At the far end of a robot's upper arm, a tube meets the cast housing of the elbow joint. Fitters must be able to part the two from outside.

1. Housing end: bore 160, at least 22 deep. Outside it has a land of 172, 22 wide, with sixteen countersunk holes for radial M5 x 16 screws, 11 from the end. The heads lie 0.2 under the land.
2. A rubber band, 2.5 thick, covers the land and the screws. Its open edge should be shielded.
3. Tube: aluminium, 146 outside, wall 4, raw bore.
4. Peak bending moment: 840 Nm.
5. Cables run through; keep 120 clear, with no screw tips in their way.
6. At most 10 between housing and tube, and 190 across.
7. Quantity: 150 a year.

The piece is a plug at one end and a spigot at the other, on one axis: turned work, in 6061-T6 to suit the tube.

The plug is 159.87 across and 21.5 deep, a close slide in the 160 bore. Its wall is 11, tapped through for the sixteen M5 screws. Each screw has 10 mm of thread and ends about 1 mm inside the wall, so no tip touches a cable.

Between the two lies a collar 7 thick and 180 across. The stretched band measures about 177, so the collar stands 1.5 mm proud and shields its edge.

The tube goes over a spigot of 137.6, 35 long, with 0.2 mm all round for epoxy and two 5 mm cross pins. Its wall is 4: 840,000 / 54,500 = 15 MPa at the root. Inside, a cone leads from the plug's bore to the spigot's, 129.6, so no step catches the cables. The pins' tips stand 2 mm into that bore, outside the 120 that must stay clear.

CAD program (CadQuery, mm):

```python
"""Elbow flange."""

import cadquery as cq

BAND_STEP = 2
STUB, SPIGOT = 176, 160  # J3
RADIAL_SCREW, RADIAL_COUNT, RADIAL_LENGTH = 5, 16, 16
UPPER_TUBE = 146
TUBE_WALL = 4
TUBE_SPIGOT = 35
TUBE_PIN = (5, 10)  # two at each end set the axes parallel and back up the epoxy; they are filled and painted over
ELBOW_BAND = 22
ELBOW_LIP = 7


def play(d):
    """The clearance of a pilot in its seat."""
    return round(d / 1250, 2)


# Radii and heights of the section; z = 0 at the stub's end
seat = (SPIGOT - play(SPIGOT)) / 2
spigot = UPPER_TUBE / 2 - TUBE_WALL - 0.2  # the gap takes the epoxy and the raw bore's scatter
spigot_bore = spigot - 4
bore = seat - RADIAL_LENGTH + (STUB - SPIGOT) / 2 - BAND_STEP - 1
collar = (STUB + 4) / 2
foot = -ELBOW_BAND + 0.5
top = ELBOW_LIP + TUBE_SPIGOT

flange = (
    cq.Workplane("XZ")
    .polyline([
        (bore, foot + 0.5), (bore + 0.5, foot),
        (seat - 0.8, foot), (seat, foot + 0.8),
        (seat, 0), (collar, 0),
        (collar, ELBOW_LIP - 0.5), (collar - 0.5, ELBOW_LIP),
        (spigot, ELBOW_LIP),
        (spigot, top - 1), (spigot - 1, top),
        (spigot_bore + 0.5, top), (spigot_bore, top - 0.5),
        (spigot_bore, ELBOW_LIP), (bore, 0),
    ])
    .close()
    .revolve(360, (0, 0, 0), (0, 1, 0))
)

# Radial screw holes through the band
screw_hole = cq.Solid.makeCylinder(
    RADIAL_SCREW / 2, seat - bore + 2, cq.Vector(-1, 0, 0), cq.Vector(1, 0, 0)
)
screw_holes = (
    cq.Workplane("XY", origin=(0, 0, -ELBOW_BAND / 2))
    .polarArray(bore, 180 / RADIAL_COUNT, 360, RADIAL_COUNT)
    .eachpoint(lambda loc: screw_hole.moved(loc), useLocalCoordinates=True)
)

# Pin holes across the tube's spigot
pin_holes = (
    cq.Workplane("XZ", origin=(0, 0, ELBOW_LIP + TUBE_SPIGOT / 2))
    .circle(TUBE_PIN[0] / 2)
    .extrude(spigot + 1, both=True)
)

result = flange.cut(screw_holes).cut(pin_holes)
```
